Two joints in the aluminium case of a steering servo have to keep out dust, mud and splashes, and keep the gear grease in. Each gets one of these seals; with two per servo, 3,000 are needed a year.

- Joint faces: 20 x 40 mm, corners R1.7.
- Through the joint passes a spigot with round ends, 18.6 mm wide, its end centres 20 mm apart in the middle of the outline.
- Four M2 screws pass through the faces on 16.2 x 36.2 mm.
- With the screws tight, the faces stand 0.4 mm apart.
- The seal must stay in place by itself while the case is closed, and be replaceable at a workshop bench.

Grease on one side and water on the other point to nitrile, and a flat seal of even thickness can be die-cut from sheet.

The sheet is 0.5 mm thick, so the 0.4 mm gap squeezes it by a fifth. The opening is 18.4 mm wide, 0.1 mm a side smaller than the spigot. The ring therefore grips the spigot and stays put while the other half goes on.

Along the straight sides only 0.8 mm of rubber is left as cut, which is all that the spigot and the case's width allow. At the corners there is room for 2.2 mm screw holes, with about 1.2 mm of rubber between hole and opening. The outline matches the case as cut, but the edge doesn't stay flush. On the spigot the straight sides move out by 0.1 mm, and the squeeze from 0.5 to 0.4 mm widens their 0.8 mm of rubber to 1.0 mm. The faces hold about 0.7 mm of that, and the other 0.3 mm stands out as a soft bead along the case.

The part in build123d (millimetres):

```python
"""Case ring."""

from build123d import *

WIDTH = 20
LENGTH = 40
CORNER_R = 1.7
CENTRE_Y = -10  # the case's middle, from the output axis
RING_T = 0.5
RING_GRIP = 0.1
LIP_R = 9.3
SCREW_INSET = 1.9
M2_CLEAR = 2.2
CORNERS = [(i * (WIDTH / 2 - SCREW_INSET), CENTRE_Y + j * (LENGTH / 2 - SCREW_INSET)) for j in (-1, 1) for i in (-1, 1)]


def obround(radius, near=2 * CENTRE_Y, far=0):
    """Two half circles on the case's centre line, and the band between them."""
    with BuildSketch(mode=Mode.PRIVATE) as plan:
        with Locations((0, (near + far) / 2)):
            SlotCenterToCenter(far - near, 2 * radius, rotation=90)
    return plan.sketch


def case_plan():
    with BuildSketch(mode=Mode.PRIVATE) as plan:
        with Locations((0, CENTRE_Y)):
            RectangleRounded(WIDTH, LENGTH, CORNER_R)
    return plan.sketch


with BuildPart() as ring:
    with BuildSketch():
        add(case_plan())
        add(obround(LIP_R - RING_GRIP), mode=Mode.SUBTRACT)
        with Locations(*CORNERS):
            Circle(M2_CLEAR / 2, mode=Mode.SUBTRACT)
    extrude(amount=RING_T)

result = ring.part
```
